Design the shaft that carries the rotor of a 370 W drum motor and drives its first sun gear, for 1,500 motors a year. From the sun's outer face, the sun lies from 0 to 14 mm with a 12 mm bore and a hub keyway for a 4 x 4 x 12 mm key, two 6203 bearings (17 mm bore, 12 mm wide) from 24.5 to 36.5 mm and from 200.5 to 212.5 mm, and the laminated core, 20 mm in the bore, from 86.5 to 166.5 mm; other shafts end at -4.2 mm and 218.5 mm. It turns at up to 3,000 rpm in oil, passes on 1.27 Nm steadily and 3.7 Nm at starting, takes a spring load of 70 N from the rear bearing to the front one, and must run true in an air gap of 0.3 mm.

Every piece on this shaft has to be pushed on from one end and stop at its station, so the diameters step up from the sun: 12, 17, 20 and 23 mm, then back to 17 mm at the rear. The core comes from the sun's end and stops on the 23 mm collar. The rear bearing stops on the collar's other side, the front one against the 20 mm seat, and these two shoulders pass on the spring load.

The core's seat is turned to 20.02 mm and knurled, so that it bites into the sheets. The bearing journals are ground to 17.01 mm, a light press fit, since they set how true the rotor runs.

The sun slides onto 11.98 mm, up to a shoulder. A closed keyway drives it and a circlip holds it. The starting torque stresses it most on the 9.5 mm left under the keyway: 3,700 Nmm / 168 mm³ = 22 MPa. C45 carries that without hardening, so the shaft is turned, milled and ground.

The model, in OpenSCAD:

```openscad
// Rotor shaft.

$fn = 96;
eps = 0.01;

HOUSING_IN = 36;
ROTOR_BEARING = [17, 40, 12];
SUN_BEARING = [15, 32, 9];
SMALL_KEY = [4, 4, 12, 2.5, 1.8];
K5 = 0.01;
KNURLED = 0.02;
CELL = 13;
PIN_OUT = 4;
// keyed ends with a circlip
HUB_BORE = 12;
HUB_L = 14;
CLIP_GROOVE = 11.5;
CLIP_SLOT = 1.1;
CLIP_END = 2.3;
FIXED_CARRIER_L = 25;
GEAR_COVER_WEB = 3;
CARRIER_L = 21;
STACK = 80;
HEAD_L = 22;
CORE_BORE = 20;
SPIGOT_L = 20;
FRONT_COLLAR = 21;
FRONT_WEB = 5;
FIXED_CARRIER_AT = HOUSING_IN + 5;
STAGE_2_AT = FIXED_CARRIER_AT + FIXED_CARRIER_L;
GEAR_COVER_AT = STAGE_2_AT + CELL;
SUN_BEARING_AT = GEAR_COVER_AT + GEAR_COVER_WEB;
CARRIER_AT = SUN_BEARING_AT + SUN_BEARING[2];
STAGE_1_AT = CARRIER_AT + CARRIER_L;
SUN_AT = STAGE_1_AT + (CELL - HUB_L) / 2;
FRONT_AT = STAGE_1_AT + CELL + PIN_OUT + 2;
CASING_AT = FRONT_AT + FRONT_COLLAR;
STACK_AT = CASING_AT + SPIGOT_L + 4 + HEAD_L;
REAR_AT = STACK_AT + STACK + HEAD_L + 10;
REAR_BEARING_AT = REAR_AT + 2;

function corner(p) = [p[0] / 2, p[1]];

// The point at a distance from corner a, on the way to corner b.
function toward(a, b, distance) =
    corner(a) + distance * (corner(b) - corner(a)) / norm(corner(b) - corner(a));

// Half section of a round piece, from corners [diameter, z] or [diameter, z, chamfer].
module section(points) {
    n = len(points);
    polygon([
        for (i = [0 : n - 1])
            let (p = points[i])
            each len(p) == 3
                ? [toward(p, points[(i + n - 1) % n], p[2]), toward(p, points[(i + 1) % n], p[2])]
                : [corner(p)]
    ]);
}

module shaft_keyway(d, key, z) {
    translate([d / 2 - key[3], 0, z])
        rotate([0, 90, 0])
            linear_extrude(key[1])
                hull()
                    for (side = [-1, 1])
                        translate([side * (key[2] - key[0]) / 2, 0])
                            circle(d = key[0]);
}

HUB_SEAT = HUB_BORE - 0.02;

// Tip and circlip groove, then the seat for a keyed hub from the hub's outer face to a shoulder.
function keyed_end(shoulder, face, way) = [
    [0, face + way * CLIP_END],
    [HUB_SEAT, face + way * CLIP_END, 0.3],
    [HUB_SEAT, face + way * CLIP_SLOT],
    [CLIP_GROOVE, face + way * CLIP_SLOT],
    [CLIP_GROOVE, face],
    [HUB_SEAT, face],
    [HUB_SEAT, shoulder]
];

FRONT_SEAT = FRONT_WEB + ROTOR_BEARING[2];
WAVE_AT = REAR_BEARING_AT + ROTOR_BEARING[2];
JOURNAL_D = ROTOR_BEARING[0] + K5;
CORE_SEAT_D = CORE_BORE + KNURLED;
CORE_TO = STACK_AT + STACK - SUN_AT;
FRONT_SHOULDER = FRONT_AT + FRONT_SEAT - SUN_AT;
REAR_SHOULDER = REAR_BEARING_AT - SUN_AT;
ROTOR_END = WAVE_AT - SUN_AT;
ROTOR_SHAFT = concat(keyed_end(HUB_L, 0, -1), [
    [JOURNAL_D, HUB_L, 0.5],
    [JOURNAL_D, FRONT_SHOULDER],
    [CORE_SEAT_D, FRONT_SHOULDER, 0.3],  // the core's seat is knurled
    [CORE_SEAT_D, CORE_TO],
    [23, CORE_TO],
    [23, REAR_SHOULDER, 0.5],
    [JOURNAL_D, REAR_SHOULDER],
    [JOURNAL_D, ROTOR_END, 0.5],
    [0, ROTOR_END]
]);

difference() {
    rotate_extrude() section(ROTOR_SHAFT);
    shaft_keyway(HUB_BORE, SMALL_KEY, HUB_L / 2);
}
```
